Closing the bearing housing of a ball screw, this cover clamps the outer ring of a tapered roller bearing, 62 mm outside, which stands 0.4 mm proud of the housing's face. The housing is 116 mm across and takes six M8 screws on a 98 mm circle; a 32 mm shaft runs out through the cover at up to 1,250 rpm, and a 32 × 42 × 7 mm lip seal must keep grease in and dust out. The screw can push the bearing against the cover with 26 kN, and 300 are made a year.

The cover has three tasks: to clamp the bearing's outer ring, to hold 26 kN of thrust and to house the seal.

It is parted off hollow C45 bar and turned, because the seal's seat must run true to the shaft. The seal sets the thickness. A 42 mm bore, 7.5 mm deep with its lead-in, takes it from the inner side, and a 1.5 mm lip with a 36 mm hole stops it from being pushed out. With a 1 mm recess in front, that makes 10 mm.

The recess is 52 mm across. Of the bearing, the cover therefore touches only the outer ring, from 52 to 62 mm, and stays clear of what turns.

Six 9 mm holes match the housing, so each screw takes 26 / 6 = 4.3 kN of the thrust. With about 20 mm between ring and screws, the thrust bends the plate at roughly 26,000 × 20 / (π × 57 × 10² / 6) = 174 MPa, which C45 bears. The screws would load a flat cover harder, because the bearing holds it 0.4 mm off the housing. Fully tightened, six M8 screws of class 8.8 pull with about 6 × 17 = 102 kN, which would make 174 × 102 / 26 = 683 MPa, and C45 yields at about 300 MPa. A flat cover would therefore be bent for good before its edge met the housing. So a rim, from 64 to 116 mm, stands 0.3 mm out toward the housing and leaves 0.1 mm of the gap. That is about as far as 26 kN bends the cover, so the screws can be tightened fully and the ring stays clamped. Bearings differ in width by more than this 0.1 mm. The rim is therefore turned 1 mm high at first and faced last, to suit the gap measured on its own housing, and cover, housing and bearings stay together from then on. With the rim at 0.3 mm, the cover is 10.3 mm thick overall. The outside follows the housing's 116 mm. The cover has no spigot, so it is set true by that edge before the screws are tightened.

The model, in CadQuery:

```python
"""Cartridge cap."""

import cadquery as cq

CARTRIDGE_D = 116
CARTRIDGE_PCD = 98
CAP_T = 10
CAP_SEAL = (32, 42, 7)
CLEAR = {3: 3.4, 4: 4.5, 5: 5.5, 6: 6.6, 8: 9, 10: 11, 12: 13.5, 16: 17.5}


def turned(*corners):
    """Revolves a half section (diameter, z) about z."""
    return (
        cq.Workplane("XZ")
        .polyline([(d / 2, z) for d, z in corners])
        .close()
        .revolve(360, (0, 0, 0), (0, 1, 0))
    )


CAP_LIP = 8.5
CAP_RIM = (64, 0.3)  # inner diameter and height; faced to leave 0.1 of the gap measured on its own housing
CAP_SECTION = [
    (52, 0),
    (52, 1),
    (CAP_SEAL[1] + 1, 1),
    (CAP_SEAL[1], 1.5),
    (CAP_SEAL[1], CAP_LIP),
    (36, CAP_LIP),
    (36, CAP_T),
    (CARTRIDGE_D, CAP_T),
    (CARTRIDGE_D, -CAP_RIM[1]),
    (CAP_RIM[0], -CAP_RIM[1]),
    (CAP_RIM[0], 0),
]


def make_cartridge_cap():
    return (
        turned(*CAP_SECTION)
        .faces(">Z")
        .workplane(origin=(0, 0, CAP_T))
        .polarArray(CARTRIDGE_PCD / 2, 0, 360, 6)
        .hole(CLEAR[8])
    )


result = make_cartridge_cap()
```
